- This is the tread of a driven wheel on an indoor shopping cart. 200 are needed a year.
- Datum: the wheel's axis and the inner end face of its aluminium drum.
- Drum: 152 mm diameter, 41 mm long.
- A round cap of 140 mm diameter stands on the drum's outer end and reaches 55 mm from the datum face.
- Rolling diameter: 200 mm, which sets the cart's speed and height.
- Round the upper half is a fixed guard, with an inside radius of 104.7 mm at the datum face and 107 mm at 40 mm out.
- Axial room: 60 mm from the datum face.
- Load: up to 350 N on one wheel with the goods badly placed, and 10 N m of drive or brake torque.
- Hard, sometimes wet floors. Punctures are not acceptable.

Air would give a softer ride, but punctures are ruled out, so the tyre is solid rubber. It is a plain ring that comes out of a simple two-part mould.

The bore is 152.05 mm and is bonded to the drum. At 10 N m the bond carries 10 / 0.076 = 132 N, over some 19,600 mm² of seat. That is under 0.01 MPa, so no keys or ribs are needed.

The rubber is 24 mm thick over the drum and the ring is 55 mm wide, so it ends flush with the cap. Beyond the drum's end the bore steps in to 143 mm. This shoulder rests against the drum's outer face, locates the tyre sideways, and leaves 1.5 mm round the cap. The edges are rounded, 10 mm on the inner side and 15 mm on the outer. At 200 mm diameter the tread clears the guard by just over 5 mm at its tightest.

The part in OpenSCAD (millimetres):

```openscad
// Tyre. z runs outward along the wheel's axis, and the drum's inner end face lies on z = 28.

$fn = 240;

WHEEL_D = 200;
TYRE_W = 55;
CAP_D = 140;
HUB_L = 83;
DRUM_D = 152;
DRUM_Z = [28, 69];
TYRE_EDGE_R = [10, 15];
LIP_R = 2;
FIT = 0.05;

inner = HUB_L - TYRE_W;
seat = (DRUM_D + FIT) / 2;
lip = CAP_D / 2 + 1.5;

// A quarter circle of points about c, anticlockwise from angle a.
function quarter(c, r, a, steps = 24) =
    [for (i = [0 : steps]) c + r * [cos(a + 90 * i / steps), sin(a + 90 * i / steps)]];

// A solid turned about z from its (r, z) corners.
module turned(points) {
    rotate_extrude() polygon(points);
}

turned(concat(
    [[seat, inner]],
    quarter([WHEEL_D / 2 - TYRE_EDGE_R[0], inner + TYRE_EDGE_R[0]], TYRE_EDGE_R[0], -90),
    quarter([WHEEL_D / 2 - TYRE_EDGE_R[1], HUB_L - TYRE_EDGE_R[1]], TYRE_EDGE_R[1], 0),
    quarter([lip + LIP_R, HUB_L - LIP_R], LIP_R, 90),
    [[lip, DRUM_Z[1]], [seat, DRUM_Z[1]]]
));
```
